In a disc-shooting toy, a flat pusher feeds one foam disc at a time. This part turns below it and moves it 14 mm forward and back each turn, 33 times a minute.

Heights count from the top of the deck on which the discs slide, on the part's axis:
- The deck is 1.6 mm thick, with a hole of 18.8 mm. Discs pass over it, so only what drives the pusher may stand above.
- The pusher is 2.4 mm thick and lies on the deck. It has a cross slot 4.3 mm wide.
- A gear wheel drives the part from −4.7 to −2.7 mm through three spring arms, 120° apart. Their 90° noses rest at a radius of 3.35 mm, and the arms leave a radius of 4.4 mm free. They must click over at 80 mN m if a disc jams.
- The pinion that turns this wheel stands up to −1.9 mm, and its teeth come within 10.4 mm of the axis.
- A bearing hole, 3.1 mm wide at its top and 2.98 mm at its foot, runs from −6.2 to −11.2 mm. The wheel's hub turns on the same shaft above it.
- It must not rise out of the deck. 100,000 a year.

A stroke of 14 mm asks for a peg on a 7 mm radius. The peg is 4 mm across and stands on an 18.6 mm drum that fills the deck's hole, 0.2 mm below its surface so that no disc catches. In mid-stroke a jam puts 80 / 7 = 11 N on the peg, about 2.5 MPa at its root. That is the least: toward the ends of the stroke the lever shrinks, until only the peg's friction in the slot limits the force. With a friction coefficient of 0.2 that is 80 / (0.2 × 7) = 57 N, or about 12.5 MPa. Acetal yields at about 65 MPa, so the peg holds.

Under the deck a 20.2 mm flange is wider than the hole and keeps the cam down. It clears the pinion's teeth by 0.3 mm. Below it the 7.7 mm boss has nine flutes with 45° flanks, 0.55 mm deep. Nine divides by three, so all the noses drop in together, and the boss leaves the arms room to spring.

A 3 mm stub carries the cam in its bearing and the wheel's hub above it. It tapers to 2.88 mm at its foot, so that it stays free in the narrowing hole. I mould the cam in one piece in acetal, since the peg, flutes and stub all slide. The boss is hollowed from above to keep the wall even.

CAD program (build123d, mm):

```python
"""Feed cam. Its drum lies flush in the deck, and the peg on it drives the pusher both ways.
The origin is on the cam's axis, 4.7 mm below the top of the deck. DECK_Z, FEED_LEVEL and FEED_FLOOR are heights in the whole toy."""

from math import copysign, cos, radians, sin, tan
from build123d import *

def polar(radius, angle, centre=(0, 0)):
    return centre[0] + radius * cos(radians(angle)), centre[1] + radius * sin(radians(angle))


DRAFT = 0.02  # 1.1 degrees, in the boss's hollow
LEAST_DRAFT = 0.01  # 0.6 degrees, on polished steel
GEAR_W = 2
DECK_Z = 187
PLATE_T = 1.6
CAM_THROW = 7
CAM_PEG_D = 4
CAM_DRUM_D = 18.6
CAM_FLANGE_D = 20.2
CAM_STUB_D = 3
CAM_BOSS_D, CAM_FLUTES, CAM_FLUTE_DEPTH = 7.7, 9, 0.55
PUSHER_T = 2.4
FEED_LEVEL = 184.3
FEED_FLOOR = (175.8, 177.2)
PLAN = Plane.XY


def rod(d, spot, view, start, end, draft=0.0):
    """A round pin or hole at a spot of a view, d across at depth start; with draft it narrows toward the end."""
    base = Plane(view.from_local_coords((*spot, start)), x_dir=view.x_dir, z_dir=view.z_dir * copysign(1, end - start))
    length = abs(end - start)
    return Solid.make_cone(d / 2, d / 2 - draft * length, length, base) if draft else Solid.make_cylinder(d / 2, length, base)


def flutes(diameter, count, depth, flank, first=0.0):
    """V-shaped grooves round a shaft, as triangles; flank is the angle at which a click's nose climbs out."""
    half = (depth + 0.3) / tan(radians(flank))
    return [[polar(across, angle + 90, polar(along, angle)) for along, across in ((diameter / 2 - depth, 0), (diameter / 2 + 0.3, -half), (diameter / 2 + 0.3, half))]
            for angle in (first + 360 * k / count for k in range(count))]


UNDER_DECK = DECK_Z - PLATE_T

base = FEED_LEVEL - GEAR_W
flange, drum = UNDER_DECK - 0.1 - base, DECK_Z - 0.2 - base
with BuildPart() as cam:
    with BuildSketch(Plane.XY.offset(0.1)):
        Circle(CAM_BOSS_D / 2)
        for flute in flutes(CAM_BOSS_D, CAM_FLUTES, CAM_FLUTE_DEPTH, 45):
            Polygon(*flute, align=None, mode=Mode.SUBTRACT)
    extrude(amount=GEAR_W)
    add([rod(CAM_FLANGE_D, (0, 0), PLAN, GEAR_W + 0.1, flange), rod(CAM_DRUM_D, (0, 0), PLAN, flange, drum), rod(CAM_PEG_D, (CAM_THROW, 0), PLAN, drum, drum + PUSHER_T),
         rod(CAM_STUB_D, (0, 0), PLAN, 0.1, FEED_FLOOR[0] + 0.5 - base, LEAST_DRAFT)])
    add(rod(4, (0, 0), PLAN, drum, 1.5, DRAFT), mode=Mode.SUBTRACT)

result = cam.part
```
